The rear wall of a welded, hosed-down vehicle hull carries the operator's controls. 150 a year.

Positions are y, z in mm: y left of the hull's centre line, z above the floor.
- Side plates: inner faces at y ±182. The belly plate ends at z 162. The deck's underside is at z 403.6 and rises forward. All are weldable steel.
- M22 units with nuts behind: stop button (−20, 347), key switch (25, 347), antenna (150, 372), hose couplers (±140, 197).
- M52 units with nuts behind: isolator (−100, 330), meter (95, 322), mains inlet (−146, 266).
- Screwed straight into the panel, M12 × 1.5: lamp gland (0, 392.7) with 5 mm of thread, and vent (−150, 382).
- Lamp: two M5 screws from inside at (±55, 392.7).
- Loads: hose pulls of about 300 N and knocks on the controls.

The panel is part of the hull's skin, so it is weldable plate: S355, laser-cut with all its holes in one pass, then tapped. The two M12 × 1.5 holes are cut at 10.5 mm, the thread's core size. At 12 mm, its outside diameter, they would leave the tap no metal. It stays flat, 364 mm wide and 241.6 mm high, and fills the opening between sides, belly and deck.

The loads are small. The two M12 × 1.5 threads ask for the thickness. The lamp gland has only 5 mm of thread, and 6 mm plate uses all of it, a good three turns. In thin sheet both would need nuts and another seal.

The M22 and M52 units get plain holes of 22.5 and 52.5 mm. Half a millimetre lets them drop in after coating, and their gaskets cover the gap. The lamp's screws pass through 5.5 mm holes.

The tightest places are the lamp gland's hole, 5.65 mm under the top edge as cut and 4.9 mm once tapped, and the lamp's screw holes, 8 mm under it.

The model, in OpenSCAD:

```openscad
// Rear panel. The two 10.5 mm holes are tapped M12 x 1.5 after cutting.

$fn = 96;

HULL_Y = 188;
SIDE_T = 6;
PLATE_T = 6;
INNER_Y = HULL_Y - SIDE_T;
TOWER_Z = 427;
PANEL_X = -191;
LID_CREASE = -50;
LID_FALL = 7;
PANEL_Z = 162;
TAIL_Z = TOWER_Z - (LID_CREASE - PANEL_X) * tan(LID_FALL);
LAMP_DROP = 17;
LAMP_SCREW_Y = 55;
POWER_Z = 330;
STOP = [-20, 347];
KEY = [25, 347];
ANTENNA = [150, 372];
COUPLERS = [[-140, 197], [140, 197]];
ISOLATOR = [-100, POWER_Z];
METER = [95, 322];
INLET = [-146, 266];
VENT = [-150, 382];

module holes(places, d) {
    for (place = places)
        translate(place) circle(d = d);
}

module panel() {
    rotate([90, 0, 90])
        linear_extrude(PLATE_T)
            difference() {
                translate([-INNER_Y, PANEL_Z])
                    square([2 * INNER_Y, TAIL_Z - PLATE_T - 0.1 - PANEL_Z]);
                holes(concat([STOP, KEY, ANTENNA], COUPLERS), 22.5);
                holes([ISOLATOR, METER, INLET], 52.5);
                holes([[0, TAIL_Z - LAMP_DROP], VENT], 10.5);
                holes([for (y = [-LAMP_SCREW_Y, LAMP_SCREW_Y]) [y, TAIL_Z - LAMP_DROP]], 5.5);
            }
}

panel();
```
